Body of a hand-operated butterfly valve between a vacuum duct and a turbo pump; 30 a year. Datum: shaft axis crossing the bore axis; z up, lever toward -x, mm.

- Flanges: JIS B 2290 size 100, 185 across, eight M10 on 160, first at 22.5°. The duct's face above is plain; the pump's below has its own seal groove. Both are bolted toward the body.
- Clear bore 100; at most 50 between the faces.
- Disc: its seal ring lies at z 9, cord 3.9 on a root of 94.4, to be squeezed about 15%. It turns 90°.
- Shaft: 11.94 across, ends at x 62, with seal rings at x -72 and -80.
- A fork holding the shaft endwise sits on a face at x -90, by two M3 screws 28 apart.
- Lever stop: an 8 mm pin, 18 from the shaft's axis, at y -12.7, z -12.7.
- 1 bar across the shut disc.

Bore, seat and both faces are round about one axis, so the body is turned from hollow 304 bar, 40 high. The top face gets the groove that the duct lacks; the lower stays flat. The M10 threads run right through and serve both flanges.

The seat is a cone of 10° to the bore's axis, 20° included, because the ring lies 9 above the shaft at a radius of about 50: the cone stands square to the line between them. At z 9 it is 101.1 across, against the ring's free 102.2, which squeezes the cord by 15%.

As the disc opens, one half of the ring first moves outward, to a radius of 51.9. Below the seat the bore therefore widens to 105.

A flat at x -90 takes fork and lever pin. From it the 12 mm shaft hole is drilled and reamed in line through the near wall and into the far one, where it ends blind at x 64, so only one end needs seals. A 60° cone leads the shaft's rings in. The far bearing carries about 400 N, or 4 MPa.

CAD program (build123d, mm):

```python
"""Butterfly body."""

import math
from build123d import *

RIGHT = (1, 0, 0)
LEFT = (-1, 0, 0)
AFT = (0, 1, 0)
UP = (0, 0, 1)
SIDES = (-1, 1)
HANG = (Align.CENTER, Align.CENTER, Align.MAX)
PITCH = {3: 0.5, 4: 0.7, 5: 0.8, 6: 1, 8: 1.25, 10: 1.5, 16: 2}
DOWEL_GRIP, REAM_STOCK = 0.02, 0.2  # a pressed dowel's hole is reamed under size; the drill leaves the stock
GROOVE = {1.5: (2.2, 1.1), 2: (2.7, 1.5), 2.5: (3.3, 1.9), 4: (5, 3)}  # face groove for each O-ring cord: width, depth
JIS100_D, JIS100_CIRCLE, JIS100_GROOVE = 185, 160, 125  # JIS B 2290 size 100
JIS_BOLTS = 8
JIS_START = 22.5
STOP_PIN_DEEP = 12
STOP_PIN = 8
MAIN_BORE = 100
MAIN_FLAT = 90
MAIN_SHAFT = 12
MAIN_REACH = 62
MAIN_LOW, MAIN_HIGH = 25, 15  # from the shaft to the body's faces
MAIN_LEAD_IN = 13.6
MAIN_CONE, MAIN_SEAT = 10, (6, 12)  # the seat is a cone, square to the line from the shaft to the ring: degrees, from and to
MAIN_RELIEF, MAIN_FLARE = 105, 2  # the bore widens under the seat, where the ring swings out
FORK_SCREWS = 28
LEVER_PIN_R = 18
LEVER_PIN_ANGLE = 225


def at(point, way=UP, across=None):
    """A place whose z points along way, and its x along across."""
    return Plane(point, x_dir=across or (AFT if way[0] else RIGHT), z_dir=way).location


def circle_of(d, count, start=0):
    return [Rot(0, 0, start + k * 360 / count) * Pos(d / 2, 0) for k in range(count)]


def pair_of(pitch):
    return [Pos(side * pitch / 2, 0) for side in SIDES]


JIS100_BOLTS = circle_of(JIS100_CIRCLE, JIS_BOLTS, JIS_START)


def half_section(*points):
    """The sketch of a turned piece, from (radius, z) points."""
    with BuildSketch(Plane.XZ) as sketch:
        Polygon(*points, align=None)
    return sketch.sketch


def bore(d, depth):
    """A blind hole from each current place along its -z."""
    Cylinder(d / 2, depth, align=HANG, mode=Mode.SUBTRACT)


def tapped(d, depth, pitch=None):
    """A blind thread, with the core hole running on below it."""
    pitch = pitch or PITCH[d]
    bore(d, depth)
    bore(round(d - pitch, 1), depth + 2 * pitch)


def reamed(d, depth):
    """A blind reamed hole, with the drilled one running on below it."""
    bore(d, depth)
    bore(round(d - REAM_STOCK, 1), depth + 1)


def face_groove(middle, cord, plane):
    """An O-ring groove in the face that the plane lies on."""
    width, depth = GROOVE[cord]
    with BuildSketch(plane) as track:
        Circle((middle + width) / 2)
        Circle((middle - width) / 2, mode=Mode.SUBTRACT)
    extrude(track.sketch, amount=-depth, mode=Mode.SUBTRACT)


MAIN_FACE = at((-MAIN_FLAT, 0, 0), LEFT)
LEVER_PIN = Rot(LEVER_PIN_ANGLE, 0, 0) * Pos(0, LEVER_PIN_R) * MAIN_FACE

rim, seat, relief, (low, high) = JIS100_D / 2, MAIN_BORE / 2, MAIN_RELIEF / 2, MAIN_SEAT
with BuildPart() as body:  # JIS B 2290 size 100: grooved above, flat below
    revolve(half_section((relief, -MAIN_LOW), (rim, -MAIN_LOW), (rim, MAIN_HIGH), (seat, MAIN_HIGH), (seat, high),
                         (seat + (high - low) * math.tan(math.radians(MAIN_CONE)), low), (relief, MAIN_FLARE)), Axis.Z)
    chamfer(body.faces().filter_by(Plane.XY).edges(), 1)
    split(bisect_by=Plane(MAIN_FACE), keep=Keep.BOTTOM)
    face_groove(JIS100_GROOVE, 4, Plane.XY.offset(MAIN_HIGH))
    with Locations(*JIS100_BOLTS):
        Hole(10 / 2)
    with Locations(MAIN_FACE):
        reamed(MAIN_SHAFT, MAIN_FLAT + MAIN_REACH + 1)
        CounterSinkHole(MAIN_SHAFT / 2, MAIN_LEAD_IN / 2, MAIN_SHAFT, 60)  # the cone leads the shaft's rings in
        with Locations(*pair_of(FORK_SCREWS)):
            tapped(3, 7)
    with Locations(LEVER_PIN):
        reamed(STOP_PIN - DOWEL_GRIP, STOP_PIN_DEEP)

result = body.part
```
